This is the inner skin of a cold box's hinged lid: it holds the insulation and presses on the gasket. Measured forward from the hinge axis, from the centreline and up from the box's rim, the gasket ring is 338 × 528 mm outside, centred at 223 mm, and must be squeezed to 8 mm; the lid's outer skin has its underside at 69 mm, curving down beyond 230 mm from the middle, with room to bond between 36 and 411 mm forward. On the right a keeper is held by two M4 screws at 363 ± 14 mm, 26 mm up, for a latch bolt whose tip stops 275 mm out, and a 16 mm lock barrel passes at 355 mm, 205 mm to the right, its 20 mm nut tightened from below; the skin must lead little heat, be washable, and 1,500 are needed a year.

A metal skin would carry heat round the gasket and sweat, so this is ABS, thermoformed to a 2 mm wall.

It is a tub whose floor lies 8 mm above the rim. The floor is 350 × 540 mm with a 5 mm edge radius, which leaves a flat of 340 × 530 mm, just more than the gasket's 338 × 528. A radius over 6 mm would let the seal's outer edge run off the flat.

The walls open upward by 3° for the tool and end in a flange that follows the lid's curved underside, about 8 mm wide at the ends and 13 mm at the sides, for bonding. At the latch the right wall is 271 mm out, clear of the bolt's tip at 275.

Two 4.5 mm holes there take the keeper's screws. A 30 mm hole in the floor lets a socket reach the lock's nut, and a rubber bush then closes it round the barrel.

CAD program (build123d, mm):

```python
"""Rear tray. x runs rearward, with the hinge axis at x = 1128; the right is +y; z runs up, with the box's rim at z = 968. The deck is the lids' outer face."""

from functools import cache
from math import cos, radians, sin, tan
from build123d import *

LEFT, RIGHT = -1, 1
SIDES = (LEFT, RIGHT)
X, Y, Z = Vector(1, 0, 0), Vector(0, 1, 0), Vector(0, 0, 1)
CUT, KEEP = Mode.SUBTRACT, Mode.INTERSECT
CLEAR = {3: 3.4, 4: 4.5, 5: 5.5, 6: 6.6, 8: 9, 10: 11, 12: 13}  # clearance holes
WALL = 3
DRAFT = 3
SLOPE = tan(radians(DRAFT))
CROWN_Z = 1040
DOME_X, DOME_R = 330, 1500  # the deck falls toward the nose
FLAT_Y = 230
CAMBER_R = 300
TRAY_Z = 976
TRAY_Y = 270
TRAY_T = 2
TRAY_LIP = (11, 16)
TRAYS = {"front": (428, 700), "rear": (730, 1080)}  # x of each floor's ends
SOCKET_WAY = 30
LATCH_X = (665, 765)
LATCH_Z = 988


def block(x, y, z):
    """A box between the pairs of limits x, y and z."""
    return Solid.make_box(*(max(v) - min(v) for v in (x, y, z)), Plane((min(x), min(y), min(z))))


def rod(at, way, d, length):
    return Solid.make_cylinder(d / 2, length, Plane(at, z_dir=way))


def bore(places, way, d, depth=12):
    """Drills a hole at each place, depth to either side of it."""
    add([rod(Vector(at) - Vector(way) * depth, way, d, 2 * depth) for at in places], mode=CUT)


def along(at, way, x_dir=None):
    """The place of a piece whose own z points that way."""
    return Plane(at, x_dir=x_dir, z_dir=way).location


def shell(outer, inner, keep):
    with BuildPart() as skin:
        add(outer)
        add(inner, mode=CUT)
        add(keep, mode=KEEP)
    return skin.part


def edges_between(part, first, second):
    """The edges that a face of the first kind shares with one of the second."""
    others = [e for f in part.faces() if second(f) for e in f.edges()]
    return [e for f in part.faces() if first(f) for e in f.edges() if any(e.is_same(o) for o in others)]


def rim_of(part, kind):
    return edges_between(part, kind, lambda f: not kind(f))


LID_LOCK = Pos(773, 205, CROWN_Z)


def crown(drop=0):
    """All that lies under the deck: flat in the middle, cambered at the sides and falling toward the nose."""
    top, r, fall = CROWN_Z - drop, CAMBER_R - drop, radians(36)
    edge = (FLAT_Y + r * sin(fall), top - r * (1 - cos(fall)))
    with BuildPart() as body:
        with BuildSketch(Plane.YZ.offset(DOME_X)) as section:
            with BuildLine():
                Line((-FLAT_Y, top), (FLAT_Y, top))
                for s in SIDES:
                    TangentArc((s * FLAT_Y, top), (s * edge[0], edge[1]), tangent=(s, 0))
                Polyline(edge, (edge[0], 700), (-edge[0], 700), (-edge[0], edge[1]))
            make_face()
        extrude(amount=900)
        revolve(section.sketch.faces(), Axis((DOME_X, 0, CROWN_Z - DOME_R), -Y), 25)
    return body.part


KEEPER_T = 1.5
KEEPER_SEAT = along((0, TRAY_Y + 0.2 + (LATCH_Z + 6 - TRAY_Z) * SLOPE, LATCH_Z + 6), (0, 1, -SLOPE), X)
KEEPER_HOLES = [KEEPER_SEAT * Pos(s * 14, 0, KEEPER_T) for s in SIDES]


@cache
def tray_form(which, inset=0):
    """A tub whose flange follows the underside of the lid's skin."""
    a, b = TRAYS[which]
    with BuildPart() as form:
        with BuildSketch(Plane.XY.offset(TRAY_Z + inset)), Locations(((a + b) / 2, 0)):
            RectangleRounded(b - a - 2 * inset, 2 * (TRAY_Y - inset), 12 - inset)
        extrude(amount=75, taper=-DRAFT)
        fillet(form.faces().sort_by(Axis.Z)[0].edges(), 5 - inset)
        add(block((a - 40, b + 40), (-TRAY_Y - 45, TRAY_Y + 45), (TRAY_Z, 1070)) - crown(WALL + TRAY_T - inset))
        wall = lambda f: abs(f.normal_at().Z) < 0.1 and f.center().Z < 1020
        fillet([edge for edge in rim_of(form.part, wall) if edge.center().Z > 1020], 2 + inset)
    return form.part


def lid_tray(which, latch_x):
    """The lid's inner skin, of plastic so that it leads no heat past foam and gasket."""
    (a, b), (end, side) = TRAYS[which], TRAY_LIP
    with BuildPart() as tray:
        add(shell(tray_form(which), tray_form(which, TRAY_T), block((a - end, b + end), (-TRAY_Y - side, TRAY_Y + side), (TRAY_Z - 1, CROWN_Z))))
        bore([hole.position + X * latch_x for hole in KEEPER_HOLES], KEEPER_SEAT.z_axis.direction, CLEAR[4], 6)
    return tray.part


@cache
def make_rear_tray():
    """A socket reaches the lock's nut through it."""
    with BuildPart() as tray:
        add(lid_tray("rear", LATCH_X[1]))
        bore([(LID_LOCK.position.X, LID_LOCK.position.Y, TRAY_Z)], Z, SOCKET_WAY)
    return tray.part


result = make_rear_tray()
```
